The elbow drive of a small robot arm sits in a fork, and the part that closes its back must also support the fork's second side and let the cables through along the axis. From the rear end of the drive's case, which is 47 mm across with a 40.04 mm bore, eight M1.6 threads evenly spaced on a 21.6 mm radius and two opposite cable notches 12 mm wide, each midway between two threads, a 37 mm round driver board lies 3.3 to 4.5 mm inside, and a pressed-in motor plate lies 7.8 mm inside and must not creep out; the fork begins 2 mm outward, its 20 x 27 x 4 ball bearing sits from 2.5 to 6.5, and an 18 mm round connector board, 1.2 thick, ends at 10.5. The bearing loads it with about 170 N, and 400 arms are built a year.

Lid, bearing journal and board holder share one axis, so a single turned piece of 6061 keeps them true to each other.

Inward, a thin skirt of 39.98 mm centres the lid in the case. It ends 0.3 mm from the motor plate and so keeps it from creeping out. The skirt is cut away 12 mm wide at both cable notches. The cover itself is 1.5 mm thick, with countersunk holes for the M1.6 screws.

Outward stands a hollow stub 19.99 mm across with a 16 mm bore for the leads. The bearing slides on it, and 0.5 mm of end room to a low shoulder takes up tolerances across the fork. The load bends the stub with 170 N x 3 mm / 464 mm³ = 1.1 MPa, so the wires' room can set the bore.

At the tip an 18.2 mm recess, 1.2 deep, takes the board flush and leaves a 0.9 mm rim. The recess only centres the board, with 0.2 mm of play: alone, it would let the fork's cable, plugged in there, turn the board or pull it out. So the board is bonded with epoxy to the 1.1 mm wide ledge under it, with its socket turned to meet that cable, and the epoxy sets before the lid goes on. At a cautious 2 MPa the 53 mm² of contact hold over 100 N. A damaged board is replaced together with its lid.

The part in CadQuery (millimetres):

```python
"""Small stub lid. z = 0 is the drive's mounting face; the case's rear end lies at z = -58, and outward is -z."""

import cadquery as cq

SEAT = 0.01  # bearing rings: tight, or on the ring that floats loose by as much
BOND = 0.04
PILOT = 0.06
LEAD = 0.3  # lead-in chamfer
CLEAR = 1.8  # M1.6
FLAT_HEAD = 3  # M1.6 to DIN 965
HEAD_RIM = 0.26  # above the cone
CLAMP = 2.5
WEB = 1.5  # end plates, lid and bearing shoulder
STACK = 10  # stator laminations
BOARD_ROOM = 3.3  # on each side of the driver board
BOARD_T = 1.2
CARRIER_T, GEAR_GAP = 1.2, 0.2
NOTCH_W = 12
STUB_SHOULDER, STUB_END = -60, -64.5
STUB_BORE, STUB_NOSE = 16, 4  # the nose stands out through the support bearing and carries the stub board
STUB_BOARD_D = 18
STUB_BOARD_PLAY = 0.2  # the recess only centres the board; epoxy on the ledge holds it

# the small drive's parts in a longer case
od = 47
stator = 40
winding = 3.6  # height of an end winding
bearing_width = 8  # crossed roller
support_bore = 20  # ball bearing on the lid's stub
face_widths = (6.6, 3.5, 2.1)  # planetary, from the output back to the motor

gear_length = sum(face + CARRIER_T + 2 * GEAR_GAP for face in face_widths)
gear_front = -CLAMP - bearing_width - WEB
gear_back = gear_front - gear_length
stack_front = gear_back - WEB - 0.5 - winding
stack_back = stack_front - STACK
plate_back = stack_back - winding - 0.5 - WEB
board_back = plate_back - BOARD_ROOM - BOARD_T
case_back = board_back - BOARD_ROOM
back = case_back - WEB
lid_r = stator / 2 + 1.6

bore, nose, tip = STUB_BORE / 2, (support_bore - SEAT) / 2, STUB_END - STUB_NOSE
spigot, rim = (stator + BOND - PILOT) / 2, plate_back - 0.3
seat = (STUB_BOARD_D + STUB_BOARD_PLAY) / 2

# the half section (radius, z)
section = [
    (bore, case_back - 0.5),
    (bore + 0.5, case_back),
    (stator / 2 - 1.1, case_back),
    (stator / 2 - 1.1, rim),
    (spigot - LEAD, rim),
    (spigot, rim - LEAD),
    (spigot, case_back),
    (od / 2, case_back),
    (od / 2, back),
    (nose + 1.2, back),
    (nose + 1.2, STUB_SHOULDER),
    (nose, STUB_SHOULDER),
    (nose, tip + LEAD),
    (nose - LEAD, tip),
    (seat + 0.2, tip),
    (seat, tip + 0.2),
    (seat, tip + BOARD_T),
    (bore, tip + BOARD_T),
]
cover = cq.Workplane("XZ").polyline(section).close().revolve(360, (0, 0), (0, 1))

# cable notches
cover = cover.cut(
    cq.Workplane("XY", origin=(0, 0, case_back)).box(od, NOTCH_W, 10, centered=(True, True, False))
)

# this lid's four screws take every other one, the rest stay empty
outside = cq.Workplane(cq.Plane(origin=(0, 0, back), xDir=(1, 0, 0), normal=(0, 0, -1)))
cover = (
    cover.copyWorkplane(outside)
    .polarArray(lid_r, 22.5, 360, 8)
    .cskHole(CLEAR, FLAT_HEAD + 2 * HEAD_RIM, 90, depth=WEB)
)

result = cover
```
